- Holds a fan motor above its impeller, lets the exhaust pass, and cradles a battery.
- Datum: the fan's axis, with z = 0 on the chamber roof it stands on.
- Roof: a round opening of 75.4 mm, and four pilot holes for 2.9 mm screws at 42 mm radius, at 40°, 115°, 220° and 295°.
- Motor: 28 mm across and 27 mm long, face at z = 2. It has a 10 mm boss, 2 mm long, and two M3 holes 19 mm apart on x.
- Impeller below: 65 mm across, 0.8 mm clear of its fixed funnel. Its balancing ring, radius 29.7 to 31.7 mm, top at z = -1.8, must be reachable from above for notching.
- Battery: 54 x 30 x 22 mm, 72 g, centred at y = -33, underside at z = 6. Three 1.4 mm leads leave it toward +y. Ribs in the cover hold it down through a 3 mm foam pad.
- 28,000 rpm, up to 65 W, warm moving air.
- 60,000 a year.

The motor's heat and 28,000 rpm ask for a stiff plastic that creeps little, so this is a moulding in PA6-GF30.

The base is a 2 mm plate, which puts the motor's face where it must be. A spigot of 74.9 mm enters the roof's opening with 0.25 mm a side, so the impeller stays inside its 0.8 mm gap. A 4 mm high collar surrounds the motor's foot, and four ribs run out from it to stiffen the plate.

Six slots between 29.5 and 35.5 mm radius let the air out, with 5 mm spokes between them. They lie right over the balancing ring, so the finished fan can be notched through them.

The battery would cover some of these slots. Rails 4 mm high carry it above the plate, and the air escapes beneath. Stops on its four sides reach 8 mm up the pack. A notched rib grips its three leads, away from the motor.

The model, in build123d:

```python
"""Fan mount. Heights count from the window pane, so the chamber roof, z = 0 in the brief, is at z = 46 here."""

import math
from build123d import *

THIN = 1.8  # inner mouldings
RIB = 1.3
DRAFT = 1
SCREW_CLEAR = 3.2
POST_D = 6
PARTITION_Z = 46
FAN_ROOM_R = 37.5
MOUNT_T, MOUNT_R, MOUNT_SLOT_R = 2, 41, (29.5, 35.5)
MOUNT_SCREWS = [(42 * math.cos(math.radians(a)), 42 * math.sin(math.radians(a))) for a in (40, 115, 220, 295)]
FAN_MOTOR_D = 28
FAN_BOSS_D = 10
FAN_SCREW_PITCH = 19
FAN_MOTOR_Z = PARTITION_Z + MOUNT_T
BATTERY, BATTERY_Y, BATTERY_Z, BATTERY_RAIL_X = (54, 30, 22), -33, 52, 10
POWER_WIRE = 1.4
WIRE_PITCH = 2.5
LANE_Z = 53.4
BATTERY_LANE_X = -20
BATTERY_COMB_Y = 10


def lean(height, angle=DRAFT):
    return abs(height) * math.tan(math.radians(angle))


def polar(r, angle):
    return r * math.cos(math.radians(angle)), r * math.sin(math.radians(angle))


def bar(x0, x1, y0, y1, z0, z1, draft=DRAFT):
    """A rib or pocket with these limits at z0, drafted toward z1."""
    faces = [Face.make_rect(abs(x1 - x0) - 2 * e, abs(y1 - y0) - 2 * e, Plane(((x0 + x1) / 2, (y0 + y1) / 2, z))) for z, e in ((z0, 0), (z1, lean(z1 - z0, draft)))]
    return Solid.make_loft([f.outer_wire() for f in faces], ruled=True)


def comb(count, d, root, wires):
    """A rib along x that stands on the height root, with a notch that grips each of count wires at the height wires."""
    toward, half = math.copysign(1, wires - root), count * WIRE_PITCH / 2 + 0.8
    with BuildPart() as rib:
        add(bar(-half, half, -RIB / 2, RIB / 2, wires + toward * 1.6, root, -0.6))
        with GridLocations(WIRE_PITCH, 0, count, 1):
            add(bar(0.05 - d / 2, d / 2 - 0.05, -RIB, RIB, wires - toward * d / 2, wires + toward * 2, -DRAFT), mode=Mode.SUBTRACT)
    return rib.part


def turned(*points):
    """A section of (radius, z) corners, revolved about z."""
    with BuildPart() as solid:
        with BuildSketch(Plane.XZ):
            Polygon(*points, align=None)
        revolve(axis=Axis.Z)
    return solid.part


def sector(radii, start, end, spoke=0.0):
    """A ring's sector between two angles, less half a spoke at each side."""
    spans = [(r, start + math.degrees(math.asin(spoke / 2 / r)), end - math.degrees(math.asin(spoke / 2 / r))) for r in radii]
    with BuildSketch() as sketch:
        with BuildLine():
            inner, outer = [ThreePointArc(polar(r, a), polar(r, (a + b) / 2), polar(r, b)) for r, a, b in spans]
            Line(inner @ 0, outer @ 0)
            Line(inner @ 1, outer @ 1)
        make_face()
    return sketch.sketch


top, half_l, half_w = FAN_MOTOR_Z, BATTERY[0] / 2 + 0.2, BATTERY[1] / 2 + 0.2
near, far, cross_y, post_top = BATTERY_Y + half_w, BATTERY_Y - half_w, BATTERY_Y + 8, BATTERY_Z + 8
with BuildPart() as mount:
    # plate with ears, a tongue for the battery and six exhaust slots
    with BuildSketch(Plane.XY.offset(PARTITION_Z)):
        Circle(MOUNT_R)
        with Locations(*MOUNT_SCREWS):
            Circle(POST_D / 2 + 0.8)
        with Locations((0, far + 6)):
            RectangleRounded(2 * BATTERY_RAIL_X + 7, 17, 2)
        with PolarLocations(0, 6):
            add(sector(MOUNT_SLOT_R, 10, 70, 5), mode=Mode.SUBTRACT)
        Circle(FAN_BOSS_D / 2 + 0.05, mode=Mode.SUBTRACT)
        with Locations(*MOUNT_SCREWS, (-FAN_SCREW_PITCH / 2, 0), (FAN_SCREW_PITCH / 2, 0)):
            Circle(SCREW_CLEAR / 2, mode=Mode.SUBTRACT)
    extrude(amount=MOUNT_T)
    # spigot in the fan's seat, collar round the motor, ribs
    spigot, collar = FAN_ROOM_R - 0.05, FAN_MOTOR_D / 2 + 0.2
    add(turned((MOUNT_SLOT_R[1] + 0.2, PARTITION_Z), (MOUNT_SLOT_R[1] + 0.3, PARTITION_Z - 2.5), (spigot - 0.5, PARTITION_Z - 2.5), (spigot - 0.05, PARTITION_Z - 1.9), (spigot, PARTITION_Z)))
    add(turned((collar, top), (collar + 0.1, BATTERY_Z), (collar + 1.5, BATTERY_Z), (collar + 1.6, top)))
    with PolarLocations(0, 4, 10, 240):
        add(bar(collar + 0.8, MOUNT_R - 1.5, -RIB / 2, RIB / 2, top, top + 2.5))
    # rails and stops for the battery
    for side in (-1, 1):
        x = side * BATTERY_RAIL_X
        add(bar(x - 0.75, x + 0.75, far - 1, -11.5, top, BATTERY_Z))
        add(bar(x - 2.5, x + 2.5, near, near + THIN, top, post_top))
        add(bar(x - 2.5, x + 2.5, far - THIN, far, top, post_top))
        add(bar(side * half_l, side * (half_l + THIN), cross_y - 2.5, cross_y + 2.5, top, post_top))
    add(bar(-half_l - 1, half_l + 1, cross_y - 0.75, cross_y + 0.75, top, BATTERY_Z))
    with Locations((BATTERY_LANE_X, BATTERY_COMB_Y)):
        add(comb(3, POWER_WIRE, top - 0.5, LANE_Z))

result = mount.part
```
